We need the front wheel that a rubber track runs round on a small crawler, 200 a year. Take the wheel's axis and middle plane as datum.

- The belt's inner face runs at 155 mm radius. Two rows of guide horns, 30 mm tall, straddle the wheel; their roots are 38 mm apart.
- The wheel's top passes through a 44 mm wide slot in the track beam.
- It turns on two 6206 bearings of C4 clearance (62 mm outside, 16 wide), whose inner ends lie 19 mm either side of the middle.
- Outside each bearing come a circlip and a 62 × 7 mm lip seal, its outer face 45 mm from the middle.
- The blocks that hold the axle are 106 mm apart.

The belt presses on it with up to 8.8 kN in normal running and 14.2 kN when a stone is caught. It turns at about 46 rpm in wet manure and grit.

A wheel 310 mm across with a thin web and a long hub would waste most of a solid blank. At 200 a year a sand casting pays, and cast steel takes the knocks from stones. Only the rim, the hub's faces and the bearing seats are turned.

The rim is 32 mm wide. That leaves 3 mm to the horns' roots on each side and 6 mm to the beam's slot. Behind it the wheel thins to an 18 mm web, with six 46 mm holes that save metal and let dirt through. They carry 2 degrees of draft from the parting plane.

The hub is 90 mm long and 90 mm across, so 14 mm of metal backs each bearing. Each bore is one 62 mm diameter for bearing and seal, broken by the circlip groove, with a 4 mm shoulder inside. It is drawn at 62 mm, but the bearing's seat is bored to N7, 0.009 to 0.039 mm under: the outer rings turn with the wheel under a steady load, and in a looser seat they would creep and wear it. The bearings' C4 clearance allows for the squeeze. Outside the groove the seal's seat is bored to H8, up to 0.046 mm over, so the bearing slips through it. At 14.2 kN each bearing carries 7.1 kN, under the roughly 11 kN static rating of a 6206.

The part in CadQuery (millimetres):

```python
"""Idler."""

from math import hypot
import cadquery as cq

WHEEL_R = 155
IDLER_HALF, IDLER_SEAT, IDLER_RIM = 45, 19, 16
B6206 = (30, 62, 16)
CIRCLIP_GROOVE = 2.15
SHOULDER_W = 4
HUB_R = 45
WHEEL_HOLES, WHEEL_HOLE_D, WHEEL_HOLE_R = 6, 46, 86
DRAFT = 2


def chamfered(points):
    """Corners (r, z) of a turned section; a third number breaks that corner."""
    out = []
    for k, p in enumerate(points):
        if len(p) < 3:
            out.append(p)
            continue
        for q in (points[k - 1], points[(k + 1) % len(points)]):
            share = p[2] / hypot(q[0] - p[0], q[1] - p[1])
            out.append((p[0] + (q[0] - p[0]) * share, p[1] + (q[1] - p[1]) * share))
    return out


def section(points):
    return cq.Workplane("XZ").polyline(chamfered(points)).close()


def both_ends(points):
    """A section that is the same on both sides of z = 0, from its upper half."""
    return points + [(p[0], -p[1], *p[2:]) for p in points[::-1]]


def wheel_holes(half):
    """The six holes of a cast wheel, with draft from the parting."""
    return (
        cq.Workplane("XY")
        .polarArray(WHEEL_HOLE_R, 30, 360, WHEEL_HOLES)
        .circle(WHEEL_HOLE_D / 2)
        .extrude(half + 10, taper=-DRAFT)
        .mirror("XY", union=True)
    )


def bearing_bore(bearing, seat, half):
    """From the hub's face inward: seal seat, circlip groove, bearing seat, shoulder."""
    r, clip = bearing[1] / 2, seat + bearing[2]
    return [(r, half, 1), (r, clip + CIRCLIP_GROOVE), (r + 1.5, clip + CIRCLIP_GROOVE), (r + 1.5, clip), (r, clip), (r, seat), (r - SHOULDER_W, seat)]


def idler_section(stock=0):
    crown = [(WHEEL_R + stock * 1.3, 0)] if stock else []
    side = [(WHEEL_R + stock, IDLER_RIM), (WHEEL_R - 22, IDLER_RIM), (WHEEL_R - 36, 9), (HUB_R + 16, 9), (HUB_R + 2, 21), (HUB_R, IDLER_HALF + stock)]
    return crown + both_ends(side + ([(0, IDLER_HALF + stock)] if stock else bearing_bore(B6206, IDLER_SEAT, IDLER_HALF)))


stock = 0

result = (
    section(idler_section(stock))
    .revolve(360, (0, 0, 0), (0, 1, 0))
    .cut(wheel_holes(9))
)
```
